Please design the turning carrier for a quadcopter's sensor head: it holds the head, runs in the turret's base and lets four 0.45 mm wires through its centre.

Datum: the axis of rotation and the top of the bearing, z = 0.
- Acetal bearing: 5.2 mm bore, 7.4 mm outside, down to z = -3.0.
- Drive wheel: glued on from below between z = -3.25 and -7.3, in a 5.06 mm bore with a flat 2.13 mm behind the axis, which sets the wheel's index mark to the head. Torque is up to 4 mN·m.
- A slip ring's 2 mm rotor enters from below to z = -5.6 and turns with the carrier.
- The base's fixed rim is 24.6 mm across, at z = -1.2. Dust and fingers should be kept out of the bearing.
- Sensor head: underside at z = 3.4, 22.6 mm wide at z = 12.8 and 22.5 mm at the screws. It has a screw hole in each side for a 2.2 mm screw, at z = 10.3 and 1 mm behind the axis.

It turns without end at 120 rpm. Yearly need: 100,000.

Spindle, lid and head mount must stay true to one another, so they are one ABS moulding. ABS also runs dry in an acetal bearing.

The spindle is 5 mm in diameter, which gives 0.2 mm of play in the bearing. A collar of 6.6 mm rests on the bearing's top. With the wheel fixed below, the spindle can rise and fall by 0.3 mm in all. The lower end has a flat for the wheel's torque. A 2.2 mm bore takes the wires and the slip ring's rotor and still leaves 1 mm of wall at the flat.

Above it, a shallow dome 23.4 mm across, with 1.2 mm walls, covers the bearing. With the collar on the bearing, its edge and the cheeks' lower ends stand 0.45 mm above the base's rim. They need that height: the play lets the carrier rock by 0.3 / (3.3 + 3.7) = 0.043, or 2.5°, and the edge, 8.4 mm outside the collar's, then comes down by 0.36 mm. That leaves 0.09 mm; with a gap of 0.25 mm the edge would rub.

Two cheeks rise from the dome, 9.4 mm wide and 2.3 mm thick, with 2.4 mm holes for the head's screws. At the screws they stand 0.12 mm off the head, and the screws bend them in until they grip it. Their feet, 7 mm below, are then strained by 1.5 × 2.3 × 0.12 / 7² = 0.8 %; ABS yields at about 2 %. The cheeks overhang the dome's edge, so the mould needs a slide on each side, which also forms the screw hole.

The model, in CadQuery:

```python
"""Turret yoke. z = 0 is 7.2 mm below the bearing's top, and the front is toward -y."""

import math
import cadquery as cq

WALL = 1.2
DRAFT = 1.0
RIB_DRAFT = 0.6
BASE_TOP = 6
RIM_Z = BASE_TOP + 0.5  # lower edge of dome and cheeks; the bearing's play lets it rock down by 0.36
DOME_R, DOME_FLAT_R = 11.7, 7
HEAD_Z = (10.6, 24.6)
HEAD_HALF = 11.3
CHEEK_Y, CHEEK_W, CHEEK_X, CHEEK_TOP, CHEEK_SCREW_Z = 1, 9.4, 13.6, 22.2, 17.5
SPINDLE_D = 5
SPINDLE_BORE = 2.2
SPINDLE_FLAT = 2.1
BUSH_Z = (4.2, 7.2)
WHEEL_TOP = BUSH_Z[0] - 0.25
GEAR_Z = (-0.1, 2.35)


def lean(height, draft=DRAFT):
    return abs(height) * math.tan(math.radians(draft))


def peg(root, tip, d, draft=RIB_DRAFT):
    """A boss or cored hole that has the diameter d at its tip and grows toward its root."""
    return cq.Solid.makeCone(
        d / 2 + lean(tip - root, draft), d / 2, abs(tip - root),
        cq.Vector(0, 0, root), cq.Vector(0, 0, math.copysign(1, tip - root)),
    )


def dome(inset=0.0):
    rim, top = RIM_Z, HEAD_Z[0] - inset
    return (
        cq.Workplane("XZ")
        .moveTo(DOME_R - inset, rim + 0.6 - inset / 2)
        .lineTo(DOME_R - inset, rim - inset)
        .lineTo(0, rim - inset)
        .lineTo(0, top)
        .lineTo(DOME_FLAT_R - inset / 4, top)
        .radiusArc((DOME_R - inset, rim + 0.6 - inset / 2), 7 - inset)
        .close()
        .revolve(360, (0, 0, 0), (0, 1, 0))
    )


# Where a cheek's outside leaves the dome's rim, and where it stands upright.
cheek_slope = [(DOME_R + 0.1, RIM_Z), (CHEEK_X, HEAD_Z[0] + 1.5)]

rim, gap = RIM_Z, HEAD_HALF + 0.02
side = (
    cq.Workplane("YZ")
    .polyline([
        (CHEEK_Y + CHEEK_W / 2 + lean(CHEEK_TOP), 0),
        (CHEEK_Y + CHEEK_W / 2, CHEEK_TOP),
        (CHEEK_Y - CHEEK_W / 2, CHEEK_TOP),
        (CHEEK_Y - CHEEK_W / 2 - lean(CHEEK_TOP), 0),
    ])
    .close()
    .extrude(CHEEK_X + 1)
    .edges("|X and >Z")
    .fillet(2)
)
cheek = (
    cq.Workplane("XZ")
    .polyline([
        (7.5, rim),
        *cheek_slope,
        (CHEEK_X, CHEEK_TOP + 0.01),
        (gap + 0.1, CHEEK_TOP + 0.01),
        (gap, HEAD_Z[0] - 0.1),
        (7.5, HEAD_Z[0] - 0.1),
    ])
    .close()
    .extrude(9, both=True)
    .edges(">X and >Z")
    .fillet(1.2)
    .intersect(side)
)
yoke = dome().union(cheek).union(cheek.mirror("YZ")).cut(dome(WALL))

# the hollow spindle, with a collar that runs on the bush and a flat for the wheel
collar = peg(HEAD_Z[0] - 0.5, BUSH_Z[1] + 0.05, SPINDLE_D + 1.6)
journal = (
    cq.Workplane("XY", origin=(0, 0, BUSH_Z[1] + 0.1))
    .circle(SPINDLE_D / 2)
    .extrude(WHEEL_TOP - BUSH_Z[1] - 0.1)
)
flat_half = math.sqrt((SPINDLE_D / 2) ** 2 - SPINDLE_FLAT**2)
wheel_seat = (
    cq.Workplane("XY", origin=(0, 0, WHEEL_TOP))
    .moveTo(-flat_half, SPINDLE_FLAT)
    .threePointArc((0, -SPINDLE_D / 2), (flat_half, SPINDLE_FLAT))
    .close()
    .extrude(GEAR_Z[0] - WHEEL_TOP)
    .faces("<Z")
    .edges()
    .chamfer(0.3)
)
yoke = yoke.union(collar).union(journal).union(wheel_seat)

spindle_bore = peg(HEAD_Z[0] + 1, GEAR_Z[0] - 0.1, SPINDLE_BORE)
cheek_holes = (
    cq.Workplane("YZ")
    .center(CHEEK_Y, CHEEK_SCREW_Z)
    .circle(2.4 / 2)
    .extrude(CHEEK_X + 1, both=True)
)
result = yoke.cut(spindle_bore).cut(cheek_holes)
```
